Each side of a robot's forearm has a toothed belt running between a motor and the wrist. One cover design should close either side, so it has to suit both belts.

Measured from the wrist's bend axis, x forward, heights from the forearm's flat side face:
- The side face is 128 mm high. It runs from x −344 mm to a round end of radius 64 mm about the axis.
- Pulleys are 43 mm across, at x 0 and at x −270 mm on one side or −190 mm on the other. The highest turning point is 18.5 mm up.
- Seven M4 threads: x −308, −168 and −32 mm at 55 mm above and below the middle line, and one at x 55 mm on that line.
- A rubber seal, 11.5 mm wide (8 mm at the back) and 1.2 mm thick when squeezed, follows the face's edge.
- Coolant, chips, knocks against fixtures.

400 a year, two per robot.

One pattern serves both sides if the cover is symmetrical about its middle line and long enough for the longer belt, so that is how I shape it. Knocks and an even pressure on the seal call for a stiff shell. At 400 a year, sand-cast A356 gives that without a die.

A 10 mm rim follows the face and covers the seal. Over the belt it rises into a long bulge, 25 mm high, with a roof 4 mm thick. The inside is then 21 + 1.2 = 22.2 mm above the face, 3.7 mm clear of the highest turning point.

The rim's edge slopes by 15° and the bulge's sides lean in, so the pattern draws and fixtures slide off. The screw heads sit in counterbores over 5 mm of metal. The joint face is milled flat for the seal, and the outside is painted.

CAD program (CadQuery, mm):

```python
"""Belt cover. Its joint face lies on z = 0, 1.2 mm above the forearm's side face; the wrist's bend axis is at x = 680, and the middle line at y = 0."""

import cadquery as cq

FOREARM_LENGTH = 680
STOCK = 3
PRINT = 30
CLEARANCE = {3: 3.4, 4: 4.5, 5: 5.5, 6: 6.6, 8: 9, 10: 11, 12: 13.5, 16: 18}
COUNTERBORE = {4: 8, 5: 10, 6: 11, 8: 15, 10: 18, 12: 20, 16: 32}

FORK_HIGH = 64
COVER_BACK = 336
COVER_SPOTS = (*((x, z) for x in (372, 512, 648) for z in (55, -55)), (FOREARM_LENGTH + 55, 0))


def fork_side(rear, grow=0, z=0):
    """The outline of the forearm's side face: nearly square behind, round about the wrist's bend axis."""
    half, radius = FORK_HIGH + grow, 18 + grow
    return (
        cq.Workplane("XY", origin=(0, 0, z))
        .moveTo(FOREARM_LENGTH, -half)
        .threePointArc((FOREARM_LENGTH + half, 0), (FOREARM_LENGTH, half))
        .lineTo(rear + radius, half)
        .tangentArcPoint((-radius, -radius))
        .lineTo(rear, -half + radius)
        .tangentArcPoint((radius, -radius))
        .close()
    )


COVER_RIM, COVER_CHAMFER, COVER_HIGH, COVER_WALL, BULGE, BULGE_HALF = 10, 15, 25, 4, (356, 728), 44
COVER_SEAT = 5


def stadium(x0, x1, half, z):
    return (
        cq.Sketch()
        .rect(x1 - x0, 2 * half)
        .vertices()
        .fillet(half - 4)
        .moved(cq.Location((((x0 + x1) / 2, 0, z))))
    )


def cover_outside():
    rim = (
        fork_side(COVER_BACK + 1, 0.5, -STOCK)
        .extrude(COVER_RIM + STOCK, taper=COVER_CHAMFER)
        .faces(">Z")
        .edges()
        .fillet(6)
    )
    bulge = (
        cq.Workplane("XY")
        .placeSketch(
            stadium(BULGE[0], BULGE[1] + 2, BULGE_HALF + 1, COVER_RIM - 1),
            stadium(BULGE[0] + 8, BULGE[1] - 18, BULGE_HALF - 4, COVER_HIGH),
        )
        .loft(ruled=True)
        .faces(">Z")
        .edges()
        .fillet(8)
    )
    # the foot of the bulge on the rim
    foot = cq.selectors.BoxSelector(
        (BULGE[0] - 6, -BULGE_HALF - 6, COVER_RIM - 1),
        (BULGE[1] + 7, BULGE_HALF + 6, COVER_RIM + 1),
        boundingbox=True,
    )
    return rim.union(bulge).edges(foot).fillet(4)


def cover_core():
    lower = (
        cq.Workplane("XY")
        .placeSketch(
            stadium(BULGE[0] - 2, BULGE[1], BULGE_HALF + 4, -PRINT / 2),
            stadium(BULGE[0], BULGE[1] - 1, BULGE_HALF + 3, COVER_RIM - 5),
        )
        .loft(ruled=True)
    )
    upper = (
        cq.Workplane("XY")
        .placeSketch(
            stadium(BULGE[0] + 4, BULGE[1] - 2, BULGE_HALF - 3, COVER_RIM - 6),
            stadium(BULGE[0] + 12, BULGE[1] - 21, BULGE_HALF - 9, COVER_HIGH - COVER_WALL),
        )
        .loft(ruled=True)
    )
    return lower.union(upper)


cover = cover_outside().cut(cover_core())

# the joint face is milled right across
cover = cover.cut(cq.Workplane("XY").rect(2000, 2000).extrude(-50))

# M4 clearance holes, counterbored down to the seats of the heads
result = (
    cover.copyWorkplane(cq.Workplane("XY", origin=(0, 0, COVER_SEAT + COVER_RIM)))
    .pushPoints(COVER_SPOTS)
    .cboreHole(CLEARANCE[4], COUNTERBORE[4], COVER_RIM)
)
```
